If the control fails, a lug on a robot's lower arm must be caught at both ends of the elbow's travel. This block sits on the elbow housing and carries a bought urethane buffer for each end.

Datum: the elbow axis and the housing's face; angles from the block's middle line; sizes in mm.
- Seat: a flat milled 96 across, centred 124 from the axis, on a solid aluminium boss. The boss itself is about 60 wide there and ends 135 from the axis.
- The lower arm's face turns 38 above the seat.
- Lug: 24 wide, from 70 to 130 radius, reaching down to 10 above the seat. It is to be caught a degree past each end of travel, where its middle stands at +39° and −39°.
- Buffers: 46 long (radially), 25 wide, 35 high, each with two M5 screws 26 apart. The lug should meet them squarely.
- A recess of 93 radius round the axis must stay open.
- Load: 210 J, with a buffer squeezed by half its height.
- 1,500 pieces a year.

Squeezed by 17.5 mm, a buffer that acts as a spring peaks at 2 × 210 / 0.0175 = 24 kN. The block must pass that into aluminium without creeping.

Its shape follows from the lug. Each end face lies parallel to the lug's stopped position, 12 + 35 = 47 mm from its middle line, so the buffer is met flat. Arcs of 94 and 140 mm radius close the outline; the inner one clears the recess.

The block is 35 mm thick, 3 mm below the passing arm. The buffers stand flush with its top, from 10 to 35 mm, where the lug runs. Two M10 screws on its middle line, at 105 and 125 mm radius, hold it down, their heads sunk because nothing may stand proud. At about 30 kN of preload each, their friction is worth 2 × 30 × 0.15 = 9 kN. Two hardened 10 mm dowels, 7.5° either side of the middle line at 124 mm radius, keep the block in place.

A single dowel midway between two screws at that radius doesn't. A buffer's force passes 8.6 mm beside it and turns the block about it with 24 × 8.6 = 206 N m. The screws then sit 16.2 mm from the dowel, so their friction resists with only 9 × 16.2 = 146 N m, and the block creeps round until the screws' shanks catch it. With the friction used up against turning, the dowel bears the whole side force: 24 kN / 78.5 mm² ≈ 306 MPa in shear.

Two dowels, 32.4 mm apart, stop the turning. A buffer's force passes 19.7 mm from the farther one, so even without friction it presses the nearer one outward with 24 × 19.7 / 32.4 = 14.6 kN. The block's holes are reamed to 10.06 mm, so that it goes over both dowels. That play may leave one of them to bear the whole push along the line through both, 24 × cos 39° = 18.7 kN. Together that makes √(14.6² + 18.7²) = 24 kN, or about 300 MPa, which is why the dowels are hardened.

The housing's designer is asked for the same pattern in the boss: two tight 10 mm dowel holes and two M10 threads, all 21 mm deep. The threads leave 7 mm of aluminium toward the recess and 5 mm toward the boss's end.

Plasma cuts this profile from S235 plate. Only the holes need machining.

CAD program (CadQuery, mm):

```python
"""Elbow stop block. The origin is on the elbow axis at the housing's face, with z toward the arm.

The block's middle line lies at 210 degrees from x; the lug's angles in "ENDS" count from -y.
"""

import math
import cadquery as cq

PITCH = {3: 0.5, 4: 0.7, 5: 0.8, 6: 1, 8: 1.25, 10: 1.5, 12: 1.75, 16: 2}
TAP_DRILL = {3: 2.5, 4: 3.3, 5: 4.2, 6: 5, 8: 6.8, 10: 8.5, 12: 10.2, 16: 14}
CLEARANCE = {3: 3.4, 4: 4.5, 5: 5.5, 6: 6.6, 8: 9, 10: 11, 12: 13.5, 16: 18}
COUNTERBORE = {3: 6.5, 4: 8, 5: 10, 6: 11, 8: 15, 10: 18, 12: 20, 16: 34}
POINT = 140  # drill point


def polar(radius, angle):
    return radius * math.cos(math.radians(angle)), radius * math.sin(math.radians(angle))


def tapped(size, thread):
    """The tool for a blind tapped hole down -z; threads are plain, at their major diameter."""
    r, mouth = TAP_DRILL[size] / 2, size / 2
    depth = thread + 3 * PITCH[size]
    tip = depth + r / math.tan(math.radians(POINT / 2))
    return (
        cq.Workplane("XZ")
        .polyline([(0, -tip), (r, -depth), (r, -thread), (mouth, -thread), (mouth, 0.5), (0, 0.5)])
        .close()
        .revolve(360, (0, 0, 0), (0, 1, 0))
        .val()
    )


PAD_WIDTH, PAD_HEIGHT, PAD_PITCH = 25, 35, 26

STOP_MARGIN = 1
AXIS_3_RANGE = (-80, 200)
STOP_T = 35
DOWEL_PLAY = 0.06  # goes onto the block's dowel holes, so that it fits over both dowels
RING = (82, 128)
LUG = 24
ENDS = (180 - AXIS_3_RANGE[0] + STOP_MARGIN, 540 - AXIS_3_RANGE[1] - STOP_MARGIN)
FIXED_AT = 124
SIZE = 10
SCREWS = (105, 125)  # their radii on the block's middle line
DOWEL = 10
DOWELS = (-7.5, 7.5)  # degrees from the middle line, on the radius FIXED_AT

MIDDLE = sum(ENDS) / 2 - 90
REACH = LUG / 2 + PAD_HEIGHT


def stop_faces():
    """The ends of a stop block, where its pads stand."""
    faces = []
    for angle, side in zip(ENDS, (1, -1)):
        outward, toward = cq.Vector(*polar(1, angle - 90)), cq.Vector(*polar(side, angle))
        centre = outward * (sum(RING) / 2) + toward * REACH + cq.Vector(0, 0, STOP_T - PAD_WIDTH / 2)
        faces.append(cq.Plane(centre, xDir=(0, 0, 1), normal=toward * -1))
    return faces


def stop_flat():
    """The block's outline: a piece of a ring between the two end faces."""
    outer = round(math.hypot(RING[1], REACH + 10))
    inner = math.floor(math.hypot(RING[0], REACH))

    def corners(radius):
        turn = math.degrees(math.asin(REACH / radius))
        return polar(radius, ENDS[0] - 90 + turn), polar(radius, ENDS[1] - 90 - turn)

    (inner_start, inner_end), (outer_start, outer_end) = corners(inner), corners(outer)
    return (
        cq.Workplane("XY")
        .moveTo(*inner_start)
        .threePointArc(polar(inner, MIDDLE), inner_end)
        .lineTo(*outer_end)
        .threePointArc(polar(outer, MIDDLE), outer_start)
        .close()
    )


steel = (
    stop_flat()
    .extrude(STOP_T)
    .faces(">Z")
    .workplane(origin=(0, 0, 0))
    # screws
    .pushPoints([polar(radius, MIDDLE) for radius in SCREWS])
    .cboreHole(CLEARANCE[SIZE], COUNTERBORE[SIZE], SIZE + 1)
    # dowels
    .pushPoints([polar(FIXED_AT, MIDDLE + angle) for angle in DOWELS])
    .hole(DOWEL + DOWEL_PLAY)
)

# pads
pad_hole = tapped(5, 8)
for face in stop_faces():
    steel = steel.cut(
        cq.Workplane(face)
        .pushPoints([(0, side * PAD_PITCH / 2) for side in (-1, 1)])
        .eachpoint(lambda loc: pad_hole.moved(loc), True)
    )

result = steel
```
